A robot forearm made of aluminium has a bore of 18.99 mm in which two 6800 ball bearings (10 x 19 x 5 mm) carry the wrist's roll shaft. Their outer rings must be kept apart, and the set must be held in the bore.

Requirements, measured from the front bearing's inner end face:

- the rear bearing begins at 30 mm;
- an M3 set screw comes through the forearm's wall at 11 mm and presses on the part from the side;
- the shaft, 10 mm across, and the inner rings, 12.9 mm across, turn inside and must not be touched;
- the push along the axis is about 35 N either way, from the hand's weight and the user's pull;
- shaft, bearings and spacer go into the bore together.

Ten a year, indoors.

A plain tube does this: 30 mm long, turned from 6061-T6 bar, parted off and faced. As the forearm is aluminium too, tube and bore grow alike when they warm up.

The outside is 18.94 mm, 0.05 mm under the bore, so the tube slides in with the bearings but cannot sit askew. The inside is 16 mm. That keeps it 3 mm off the shaft and 1.5 mm outside the inner rings, so that it meets the outer rings only.

The wall that remains is 1.47 mm. Its ring section is 81 mm², and the 35 N push gives 35 / 81 = 0.4 MPa, so strength does not decide it. What the wall has to do is back up the set screw's point. There is no hole or groove for that screw, because friction under its point is enough for 35 N, and the tube can then go in at any angle and either way round.

The model, in build123d:

```python
"""Roll spacer."""

from build123d import *

BEAM_FRONT = 81
ROLL_BEARING_Y = (BEAM_FRONT, BEAM_FRONT + 35)
BEARINGS = {"6805": (25, 37, 7), "6800": (10, 19, 5), "6900": (10, 22, 6), "6001": (12, 28, 8), "6804": (20, 32, 7), "6801": (12, 21, 5), "6705": (25, 32, 4), "6701": (12, 18, 4), "MR84": (4, 8, 2)}


def outline(*corners):
    """A sketch through corners (u, v) or (u, v, radius)."""
    with BuildSketch() as sketch:
        Polygon(*[c[:2] for c in corners], align=None)
        for u, v, *radius in corners:
            if radius:
                fillet(sketch.vertices().sort_by_distance((u, v, 0))[0], radius[0])
    return sketch.sketch


def laid(sketch, axis, at):
    """The sketch square to an axis: (y, z) for x, (x, z) for y, (x, y) for z."""
    return {"x": Plane.YZ.offset(at), "y": Plane.XZ.offset(-at), "z": Plane.XY.offset(at)}[axis] * sketch


def turned(*corners, mode=Mode.ADD, place=Location()):
    """Revolves corners (radius, z) about the z axis."""
    revolve(place * laid(outline(*corners), "y", 0), Axis.Z.located(place), mode=mode)


length = ROLL_BEARING_Y[1] - ROLL_BEARING_Y[0] - BEARINGS["6800"][2]
with BuildPart() as part:
    turned((8, 0), (9.47, 0), (9.47, length), (8, length))

result = part.part
```
